- Upright that carries a gear motor and, above it, the bearing housing of a rocking camera arm. Crank and arm move in front of it, motor and housing sit behind.
- Datum: top of the foot plate, on the stand's centreline.
- Motor axis 238 mm up: 22 mm boss, four M3 screws on a 28 mm circle at 45°; body 36 mm across.
- Housing axis 358 mm up: 28 mm pilot, three M4 screws on a 42 mm circle; flange 52 mm across.
- A 4 mm lead climbs one side, in clips with M3 screws at 168 and 348 mm.
- Worst load: 200 N along the axes, 390 mm up, when someone leans on it during service.
- Indoors, inside a closed box. One a year.

200 N at 390 mm is 78 N m at the foot, across the thin direction of any flat plate. Flat 3 mm sheet 90 mm wide would see 78,000/(90 × 3²/6) = 578 MPa and fold over. With 24 mm legs bent back along both edges, the same sheet sees about 85 MPa.

So the stand is a channel in 3 mm S235, laser-cut and folded, 90 mm wide and 395 mm high. The legs point backward, so the front stays flat for crank and arm. The 84 mm between them takes the housing's 52 mm flange with room for a hand tool.

Both bores are cut 0.2 mm over their bosses, so the pilots set the distance between the axes. A 160 × 50 mm slot low in the web saves 0.18 kg, and the section beside it stays below the stress at the foot. The clips' M3 threads are tapped in one leg. The stand is welded to its foot, then painted.

CAD program (CadQuery, mm):

```python
"""Heart stand, drawn lying on its front: x runs up from the top of the foot plate, y across from the centreline, z backward from the web's front face."""

import cadquery as cq

CLEARANCE = {3: 3.4, 4: 4.5, 5: 5.5, 6: 6.6, 8: 9, 12: 13.5}  # ISO 273, medium

GROUND = 25
FLOOR_T = 3
DECK = GROUND + FLOOR_T
CRANK_Z = 270
PIVOT_Z = 390
STAND_W, STAND_H, STAND_T, STAND_RIB = 90, 395, 3, 24
FOOT_T = 4
STAND_Z = DECK + FOOT_T
STAND_WINDOW, STAND_WINDOW_UP = (160, 50), 120
GEAR_BOSS = 22
GEAR_MOTOR_SCREWS = (28 / 2, 45, 360, 4)  # radius, start, sweep, count
HOUSING_PILOT = 28
HOUSING_SCREWS = (42 / 2, 0, 360, 3)
STAND_CLIPS = (200, 380)
STAND_CLIP_IN = 18

root, y = 2 * STAND_T, STAND_W / 2 - 2 * STAND_T
crank, pivot = CRANK_Z - STAND_Z, PIVOT_Z - STAND_Z

# The web with a leg bent up along each side, inside radius STAND_T
stand = (
    cq.Workplane("YZ")
    .moveTo(-STAND_W / 2, STAND_RIB)
    .lineTo(-STAND_W / 2, root)
    .tangentArcPoint((root, -root))
    .lineTo(y, 0)
    .tangentArcPoint((root, root))
    .lineTo(STAND_W / 2, STAND_RIB)
    .lineTo(STAND_W / 2 - STAND_T, STAND_RIB)
    .lineTo(STAND_W / 2 - STAND_T, root)
    .tangentArcPoint((-STAND_T, -STAND_T))
    .lineTo(-y, STAND_T)
    .tangentArcPoint((-STAND_T, STAND_T))
    .lineTo(-STAND_W / 2 + STAND_T, STAND_RIB)
    .close()
    .extrude(STAND_H)
)

# Window, gear motor and housing openings in the web
stand = (
    stand.copyWorkplane(cq.Workplane("XY", origin=(STAND_WINDOW_UP, 0, 0)))
    .slot2D(*STAND_WINDOW)
    .cutBlind(STAND_T)
)
for x, bore, screws, d in (
    (crank, GEAR_BOSS + 0.2, GEAR_MOTOR_SCREWS, CLEARANCE[3]),
    (pivot, HOUSING_PILOT + 0.2, HOUSING_SCREWS, CLEARANCE[4]),
):
    stand = (
        stand.copyWorkplane(cq.Workplane("XY", origin=(x, 0, 0)))
        .circle(bore / 2)
        .polarArray(*screws)
        .circle(d / 2)
        .cutBlind(STAND_T)
    )

# Clip holes in the +y leg
stand = (
    stand.copyWorkplane(cq.Workplane("XZ", origin=(0, STAND_W / 2, 0)))
    .pushPoints([(z - STAND_Z, STAND_CLIP_IN) for z in STAND_CLIPS])
    .circle(1.5)
    .cutBlind(root)
)

result = stand
```
